Design the end flange that closes the vacuum housing of a gas analyzer probe, with the analyzer on its inner face and the cable base on its outer face. It mates with a CF63 flange (eight bolts on 92.2 mm, 2 mm copper gasket) and takes eight feedthrough sleeves with 6.5 mm necks and 7.5 mm lips: one central, two 11.9 mm out at 0 and 90 degrees, five 24 mm out at 45, 135, 180, 225 and 315; inside four 8 mm long M6 studs, 26 mm out every 90 degrees from 24, and two M3 screws at x -11.5, y 2.5 and 8.5 mm, outside four M4 studs, 33 mm out at 40, 135, 225 and 315 degrees, and round the centre of each face a 12.7 x 0.9 mm tube. It bears 1 bar and a 200 °C bake, leaks under 1e-10 mbar l/s of helium, and 300 are needed a year.

The bake and the leak limit rule out rubber, so the joint is steel knife on copper. The flange is 304L, turned from bar, then drilled and milled, 114 mm across and 17.5 mm thick.

- **Knife:** the tip, on 77.2 mm, lies 0.65 mm under the face. Two such tips meet 1.3 mm apart, so each bites 0.35 mm into the gasket. The 82.5 mm recess centres the gasket.
- **Sleeve holes:** at 6.6 mm they pass the neck and stop the lip on the recess floor, where it can be welded from the vacuum side.
- **Threads:** all are blind. The deepest, for the M6 studs, is drilled 11.5 mm into 16.3 mm of steel and leaves 4.8 mm.
- **Tube grooves:** 1 mm deep on both faces, they centre the two tubes on the middle pin.
- **Leak test:** two slots, 1.6 x 0.8 mm, run from rim to recess midway between bolts, so helium can reach the gasket.

The model, in build123d:

```python
"""Feedthrough flange."""

from math import cos, radians, sin, tan
from types import SimpleNamespace as Sizes
from build123d import *

M3 = Sizes(d=3, pitch=0.5, clear=3.4, head=5.5, key=2.5, flats=5.5, nut=2.4, button=(5.7, 1.65, 2))
M4 = Sizes(d=4, pitch=0.7, clear=4.5, head=7, key=3, flats=7, button=(7.6, 2.2, 2.5))
M6 = Sizes(d=6, pitch=1)
CF63 = Sizes(d=114, t=17.5, holes=8, hole=8.4, circle=92.2, recess=82.5, knife=77.2, gasket=63.7, edge=1, groove=0.9, slot_angle=22.5)
KNIFE_TIP, KNIFE_FLOOR, KNIFE_ANGLE, KNIFE_ROOT_R = 0.65, 1.2, 20, 0.4
RIM_GROOVE_R, LEAK_SLOT_W, LEAK_SLOT_H = 1, 1.6, 0.8
FRONT = -90
SEAT_PLAY = 0.3
STANDOFF_R = 33
STUD_TAP = 7.5
STANDOFF_ANGLES = (40, 135, 225, 315)  # one is out of step, so that the base goes on one way only
RING_FLATS = 22.4
FOIL_T = 0.3
POST_R = 26
POST_ANGLE = 24
POST_STUD_TAP = 9.5
ROD_ANGLES = (0, 90, 180, 270)
PIN_R = 24
SLEEVE_HOLE = 6.6
FOCUS_ANGLE, ANODE_ANGLE, FILAMENT_ANGLES = 45, 225, (135, 315)
LEAD_ANGLES = (FOCUS_ANGLE, ANODE_ANGLE, *FILAMENT_ANGLES)
RF_ANGLES, BIAS_ANGLE = ROD_ANGLES[:2], 180
EYE_T = 0.8
RF_R = RING_FLATS / 2 + FOIL_T + EYE_T / 2
SHIELD_D = 12.7
SHIELD_DIP = 1
SHIELD_GROOVE_W = 1.6
MULTIPLIER = Sizes(w=9, t=8, h=90, r=11.5, rise=1.5, funnel=5, mouth=5, terminal=16, stud=3.2, lug=4, screws=(6, 16), pad=(5.5, 0.8))
BRACKET_SCREW_YS = (2.5, 8.5)
M3_TAP = 6
DOWN = (Align.CENTER, Align.CENTER, Align.MAX)


def polar(r, angle):
    return r * cos(radians(angle)), r * sin(radians(angle))


LEAD_PINS = [(PIN_R, a) for a in LEAD_ANGLES] + [(RF_R, a) for a in RF_ANGLES] + [(PIN_R, BIAS_ANGLE)]
CONTACT_SPOTS = [polar(*pin) for pin in LEAD_PINS]
PIN_SPOTS = CONTACT_SPOTS + [(0, 0)]
POST_SPOTS = [polar(POST_R, POST_ANGLE + a) for a in ROD_ANGLES]
STANDOFF_SPOTS = [polar(STANDOFF_R, a) for a in STANDOFF_ANGLES]
BRACKET_SPOTS = [(-MULTIPLIER.r, y) for y in BRACKET_SCREW_YS]


def holes(places, d, depth=None):
    """Holes in the piece being built, down the z of each place; through if no depth is given."""
    with Locations(*places):
        if depth:
            Cylinder(d / 2, depth, align=DOWN, mode=Mode.SUBTRACT)
        else:
            Hole(d / 2)


def core_depth(thread, depth):
    return depth + 2 * thread.pitch


def tapped(places, thread, depth):
    """Blind threads, with the core hole running on under them."""
    holes(places, thread.d, depth)
    holes(places, thread.d - thread.pitch, core_depth(thread, depth))


def knife_line(cf):
    """From the face down the recess wall, up the flank to the tip, and down to the floor."""
    slope = tan(radians(KNIFE_ANGLE))
    wall, tip = cf.recess / 2, cf.knife / 2
    return [(wall, 0), (wall, -KNIFE_TIP - (wall - tip) * slope), (tip, -KNIFE_TIP), (tip - (KNIFE_FLOOR - KNIFE_TIP) * slope, -KNIFE_FLOOR)]


def recess_section(cf):
    line = knife_line(cf)
    with BuildSketch(Plane.XZ) as section:
        with BuildLine():
            FilletPolyline(line[:3], radius=KNIFE_ROOT_R)
            Polyline(*line[2:], (0, -KNIFE_FLOOR), (0, 0), line[0])
        make_face()
    return section.sketch


def bolt_spots(cf):
    return [polar(cf.circle / 2, FRONT + k * 360 / cf.holes) for k in range(cf.holes)]


def blank_flange(cf):
    """A blank CF flange, its sealing face upward at z = 0."""
    with BuildPart() as flange:
        Cylinder(cf.d / 2, cf.t, align=DOWN)
        chamfer(flange.edges().filter_by(GeomType.CIRCLE), cf.edge)
        with Locations((0, 0, -cf.t / 2)):
            Torus(cf.d / 2 - cf.groove + RIM_GROOVE_R, RIM_GROOVE_R, mode=Mode.SUBTRACT)
        revolve(recess_section(cf), Axis.Z, mode=Mode.SUBTRACT)
        holes(bolt_spots(cf), cf.hole)
        with PolarLocations((cf.d + cf.recess) / 4, 2, cf.slot_angle):
            Box((cf.d - cf.recess) / 2 + LEAK_SLOT_W, LEAK_SLOT_W, LEAK_SLOT_H, align=DOWN, mode=Mode.SUBTRACT)
    return flange.part


with BuildPart() as flange:
    add(blank_flange(CF63))
    holes(PIN_SPOTS, SLEEVE_HOLE)
    with BuildSketch(Plane.XY.offset(-KNIFE_FLOOR), Plane.XY.offset(SHIELD_DIP - CF63.t)):
        Circle((SHIELD_D + SEAT_PLAY) / 2)
        Circle((SHIELD_D + SEAT_PLAY) / 2 - SHIELD_GROOVE_W, mode=Mode.SUBTRACT)
    extrude(amount=-SHIELD_DIP, mode=Mode.SUBTRACT)
    tapped([(*spot, -KNIFE_FLOOR) for spot in POST_SPOTS], M6, POST_STUD_TAP)
    tapped([(*spot, -KNIFE_FLOOR) for spot in BRACKET_SPOTS], M3, M3_TAP)
    tapped([Pos(*spot, -CF63.t) * Rot(X=180) for spot in STANDOFF_SPOTS], M4, STUD_TAP)

result = flange.part
```
